Two joints of a welding robot each need a small scale that shows a fitter roughly where the axis stands. Exact zeroing is done with a gauge pin, not with this part.

- It lies on a flat milled face, on two M3 threads 26 mm apart.
- A dot on the neighbouring link passes along one of its long edges.
- The same part serves both joints; the edge by the dot lies 78 mm and 52.5 mm from their axes, and the dot passes 27 mm and 4 mm from that edge, measured along the axis.
- It must stay legible under welding dust and wiping.
- No load.
- 600 a year, two per robot.

The scale only has to guide the eye, so a flat plate is enough: 1 mm aluminium, 36 x 14 mm, engraved and cut out on the same laser. Engraved lines, 0.3 mm deep, survive wiping better than print.

There are five lines, 3 mm apart. The middle one is 8 mm long and the others 4 mm, so zero is found at a glance. All end 1 mm from the edge that the dot passes. At the two radii a step is 2.2° and 3.3°, so I put no degree figures on it, and one part can serve both joints. Across the 27 mm gap the dot seems to shift when the eye moves left or right, and its face is square to the scale's, so there the fitter looks at both aslant from outside, with the eye in line with the middle line. Two 3.4 mm holes take the screws, and the corners are rounded by 2 mm.

The model, in FreeCAD:

```python
"""Zero mark."""

import FreeCAD as App
import Part
from FreeCAD import Vector

CLEAR = {3: 3.4, 4: 4.5, 5: 5.5, 6: 6.6, 8: 9, 10: 11, 12: 13.5}

MARK, MARK_PITCH = (36, 14, 1), 26

w, h, t = MARK
holes = [(s * MARK_PITCH / 2, 0, CLEAR[3]) for s in (-1, 1)]  # (x, y, diameter)
ticks = [((3 * k, -2 if k == 0 else 2), (3 * k, 6)) for k in range(-2, 3)]  # engraved lines

piece = Part.makeBox(w, h, t, Vector(-w / 2, -h / 2, 0))
corners = [e for e in piece.Edges if e.BoundBox.ZLength > t / 2]
piece = piece.makeFillet(2, corners)

cutters = [Part.makeCylinder(d / 2, t + 2, Vector(x, y, -1)) for x, y, d in holes]
for (x0, y0), (x1, y1) in ticks:
    cutters.append(Part.makeBox(x1 - x0 + 0.2, y1 - y0, 1, Vector(x0 - 0.1, y0, t - 0.3)))

result = piece.cut(Part.makeCompound(cutters))
Part.show(result)
```
